- Driven gear of a pump's 4:1 reduction, turning the output shaft at up to 600 rpm, either way, often all night, in grease.
- Datum: shaft axis; z = 0 at the end of the front bearing pair, rising to the rear.
- Pinion: 12 teeth, module 0.5, 20°, profile shift +0.35, on 15 mm centres; its teeth span z = 1.4 to 13.4 mm.
- Shaft: 9.98 mm across, with a 3 mm wide key standing 1.2 mm proud from z = 2.7 to 10.7 mm.
- Bearing: only the inner ring may be touched; the outer ring begins 7.6 mm from the axis.
- Bearing washers: 0.8 mm thick, reaching in to 12 mm from the axis. Their screw heads stay outside 13.7 mm.
- Retaining clip: front face at z = 12.2 mm.
- Torque: 0.64 N m running; an estimated 2.1 N m if the pump jams.
- 2,000 needed yearly.

A 4:1 ratio with a 12-tooth pinion needs 48 teeth. The pinion's +0.35 shift is matched by −0.35 here, which keeps the centres at 15 mm and makes the wheel 24.65 mm across.

It is turned from 42CrMo4, then broached and hobbed on its own bore, so the teeth run true to the shaft. In a jam the teeth carry 2.1 N m / 12 mm = 175 N. A tooth is 10 mm wide and 0.91 mm thick at its root, and the force acts up to 1.05 mm above that: 6 × 175 × 1.05 / (10 × 0.91²) = 133 MPa, modest for this steel.

A hub 14 mm across and 2 mm long touches only the bearing's inner ring. It also holds the teeth 1.2 mm off the washers, which they would otherwise rub.

The 10 mm bore slides on with 0.02 mm of play. The broached keyway must run right through and leaves only 0.4 mm of hub at its corners, but the key sits wholly within the toothed part and never loads the hub.

The model, in CadQuery:

```python
"""Wheel. z = 0 is the front of the teeth, 2 mm behind the brief's datum; the hub's end at z = -2 meets the bearing."""

from math import acos, cos, pi, radians, sin, tan
import cadquery as cq

SLIP = 0.03
MODULE = 0.5
WHEEL_TEETH = 48
SHIFT = 0.35
BACKLASH = 0.04
FACE_W = 10
JOURNAL_D = 10
WHEEL_HUB_D = 14
WHEEL_HUB = 2
KEY_W = 3
KEY_SUNK = 1.8
KEYWAY_R = JOURNAL_D / 2 + KEY_W - KEY_SUNK + 0.2


def gear_outline(teeth, shift):
    """Involute teeth of 20 degrees, the first on +x."""
    pitch, pressure = MODULE * teeth / 2, radians(20)
    base, root, tip = pitch * cos(pressure), pitch - MODULE * (1.25 - shift), pitch + MODULE * (1 + shift)
    involute = lambda r: tan(a := acos(min(base / r, 1))) - a
    half = (pi / 2 + 2 * shift * tan(pressure) - BACKLASH / MODULE) / teeth + involute(pitch)
    flank = [(r, half - involute(r)) for r in (root + (tip - root) * i / 5 for i in range(6))]

    def polar(r, a):
        return (r * cos(a), r * sin(a))

    def side(way, n):
        return [polar(r, 2 * pi * n / teeth + way * a) for r, a in flank]

    outline = cq.Workplane("XY").moveTo(*side(-1, 0)[0])
    for k in range(teeth):
        rising, falling = side(-1, k), side(1, k)[::-1]
        outline = (
            outline.spline(rising[1:], includeCurrent=True)
            .threePointArc(polar(tip, 2 * pi * k / teeth), falling[0])
            .spline(falling[1:], includeCurrent=True)
            .threePointArc(polar(root, 2 * pi * (k + 0.5) / teeth), side(-1, k + 1)[0])
        )
    return outline.close()


hub = cq.Workplane("XY").circle(WHEEL_HUB_D / 2).extrude(-WHEEL_HUB)
keyway = cq.Workplane("XY", origin=(0, 0, -WHEEL_HUB)).box(
    KEYWAY_R, KEY_W + SLIP, FACE_W + WHEEL_HUB, centered=(False, True, False)
)

wheel = (
    gear_outline(WHEEL_TEETH, -SHIFT)
    .extrude(FACE_W)
    .union(hub)
    .faces(">Z")
    .workplane(origin=(0, 0, 0))
    .hole(JOURNAL_D)
    .cut(keyway)
)

result = wheel
```
